One hand screw must serve two places on a laser gantry, so that we stock a single part: two per machine, 600 a year. The thread is M4 in both. Measure from the face that the screw bears on.

First place: it holds a cover. Under the screw lie a 0.8 mm washer and a 3.7 mm plastic ear, then an 8 mm tapped plate. The cover's wall rises 24 mm above the plate, 11 mm from the screw's axis.

Second place: it shuts a split collar. The near lug is 5.7 mm thick with a clear hole, then comes a 2.6 mm slit, then a 5.7 mm tapped lug. The round collar bulges out 8 mm past the near lug, close beside the screw.

Fingers only, about 0.3 N m. It is undone often.

Both places hide the screw beside something taller, so the head has to stand off. A 12 mm neck, 6.4 mm thick, carries it past the collar's 8 mm bulge and up near the top of the cover's wall, where fingers can reach. The neck's end is also the face that bears.

The head is 10 mm across, 5 mm high and knurled.

The threaded end is 12.5 mm long. On the cover that is 0.8 + 3.7 + 8 mm, so it fills the plate and does not stick out below. In the collar it reaches 4.2 mm into the far lug, about one diameter.

An undercut of 3 mm diameter behind the thread lets the die run out. At 0.3 N m the screw pulls with roughly 375 N, or 53 MPa in that undercut, which brass carries.

Brass C360 turns and knurls cleanly from bar, and it runs well in aluminium threads that are used often.

The part in CadQuery (millimetres):

```python
"""Thumb screw. M4, zero under its neck; the head is knurled."""

import cadquery as cq

RELIEF = 1.5  # width of a turned thread's undercut
THUMB_THREAD_L, THUMB_NECK_L, THUMB_HEAD = 12.5, 12, (10, 5)


def bar(d, z0, z1, edge=0.5):
    return (
        cq.Workplane("XY", origin=(0, 0, z0))
        .circle(d / 2)
        .extrude(z1 - z0)
        .edges("%CIRCLE")
        .chamfer(edge)
    )


shank = (
    cq.Workplane("XZ")
    .polyline([
        (0, -THUMB_THREAD_L),
        (1.5, -THUMB_THREAD_L),
        (2, -THUMB_THREAD_L + 0.5),
        (2, -RELIEF),
        (1.5, -RELIEF),
        (1.5, 0),
        (3.2, 0),
        (3.2, THUMB_NECK_L),
        (0, THUMB_NECK_L),
    ])
    .close()
    .revolve(360, (0, 0), (0, 1))
)

result = shank.union(bar(THUMB_HEAD[0], THUMB_NECK_L, THUMB_NECK_L + THUMB_HEAD[1]))
```
